The moving rear edge of a drone's sloping left tail panel steers both pitch and yaw. Datum: the hinge line where the control horn sits; x forward, y down the panel, in mm.

- The panel ends at y -249 and y 107.
- The hinge line lies 4 inside the panel's flat servo-side face. The panel is 7.9 thick there and tapers evenly to 1.9 at the trailing edge, 44 behind.
- Three pinned hinges stand at y -215, -40 and 75. Each has a 3 mm shank 14 long, and a knuckle that needs room 4.8 across.
- The horn has two 3 mm pegs, 3 long, at x -9 and -18 on the servo side.
- Travel is 25 degrees each way.
- The servo can put 0.6 N m on the surface.
- Outdoor use; low weight matters at the tail. 100 a year.

The section is the same from end to end, so the surface can be sawn as a strip, then drilled in a jig and painted. I choose spruce: it is light and stiff along the grain, and it holds glued shanks and pegs well. A hollow skin would need ribs and blocks in less than 8 mm of thickness.

The strip is 354 mm long, which leaves 1 mm free at each end. Its nose is bevelled by 30 degrees both ways from a 1 mm land at the hinge line, so it can swing its 25 degrees.

Each hinge has a pocket 4.8 mm across for the knuckle and a 3.1 mm bore, 15 mm deep, for the shank. The bores tilt by 4 degrees to follow the middle of the wedge. That leaves over 1 mm of wood on both sides at the bore's end; a bore parallel to the flat face would come closer to the other one. The peg holes are 3.5 mm deep and stay inside the wood.

The model, in CadQuery:

```python
"""Left ruddervator.

x and y are the brief's. z = 0 is the flat servo-side face, and z points into the wood, so the hinge line lies at z = 4.
"""

import math
import cadquery as cq

SKIN = 1
HINGE_Z, HINGE_GAP, END_GAP = 4, 0.3, 1
NOSE_BEVEL = 30
NOSE_LAND = 1
HINGE_D = 3
HINGE_LENGTH = 14
KNUCKLE_D = 4.8
KNUCKLE_DEPTH = 2.8
HINGE_TILT = 4  # in a ruddervator the shanks follow the middle of its wedge
HORN_PEGS = (-9, -18)
PEG_D = 3
PEG_LENGTH = 3
BOOM_Z = 245
TAIL_TE = -877
TAIL_Z = 543
TAIL_SLOPE = 45
TAIL_SECTION = [(0, 0), (0.0125, 0.018), (0.05, 0.036), (0.11, 0.049), (0.18, 0.054)], 0.235, 0.069
PANEL_LENGTH = (TAIL_Z - BOOM_Z) / math.sin(math.radians(TAIL_SLOPE))
PANEL_SPAN = 30, PANEL_LENGTH - 35  # the skins, from the upper corner
TAIL_HINGE_X, TAIL_HORN_Y, TAIL_HINGES = -834, 279, (-215, -40, 75)


def tan(degrees):
    return math.tan(math.radians(degrees))


RUDDER_CHORD = TAIL_HINGE_X - TAIL_TE
RUDDER_SPAN = PANEL_SPAN[0] + END_GAP - TAIL_HORN_Y, PANEL_SPAN[1] - END_GAP - TAIL_HORN_Y
RUDDER_WEDGE = tan(2 * math.degrees(math.atan(TAIL_SECTION[2])))


def surface_section(chord, wedge):
    """(x, z) round a control surface: underside flat, nose bevelled both ways from the hinge."""
    low, high = HINGE_Z - NOSE_LAND / 2, HINGE_Z + NOSE_LAND / 2
    back = (2 * SKIN + wedge * (chord - HINGE_GAP - SKIN) - high) / (1 / tan(NOSE_BEVEL) + wedge)
    return [(-chord, 0), (-HINGE_GAP - low * tan(NOSE_BEVEL), 0), (-HINGE_GAP, low), (-HINGE_GAP, high),
            (-HINGE_GAP - back, high + back / tan(NOSE_BEVEL)), (-chord, 2 * SKIN - wedge * SKIN)]


def hinge_bore(y, tilt):
    """A hinge's hole in a control surface: the knuckle's recess, then the shank's bore."""
    knuckle_r, shank_r = KNUCKLE_D / 2, HINGE_D / 2 + 0.05
    point = (knuckle_r - shank_r) / tan(59)  # the drill's point
    return (
        cq.Workplane("XZ")
        .polyline([
            (KNUCKLE_DEPTH, 0),
            (KNUCKLE_DEPTH, knuckle_r),
            (-KNUCKLE_DEPTH, knuckle_r),
            (-KNUCKLE_DEPTH - point, shank_r),
            (-HINGE_LENGTH - 1, shank_r),
            (-HINGE_LENGTH - 1, 0),
        ])
        .close()
        .revolve(360, (0, 0), (1, 0))
        .translate((-HINGE_GAP, 0, 0))
        .rotate((0, 0, 0), (0, 1, 0), -tilt)
        .translate((0, y, HINGE_Z))
    )


surface = (
    cq.Workplane("XZ", origin=(0, RUDDER_SPAN[1], 0))
    .polyline(surface_section(RUDDER_CHORD + SKIN, RUDDER_WEDGE))
    .close()
    .extrude(RUDDER_SPAN[1] - RUDDER_SPAN[0])
)

for y in TAIL_HINGES:
    surface = surface.cut(hinge_bore(y, HINGE_TILT))

pegs = (
    cq.Workplane("XY")
    .pushPoints([(x, 0) for x in HORN_PEGS])
    .circle(PEG_D / 2 + 0.05)
    .extrude(PEG_LENGTH + 0.5)
)

result = surface.cut(pegs)
```
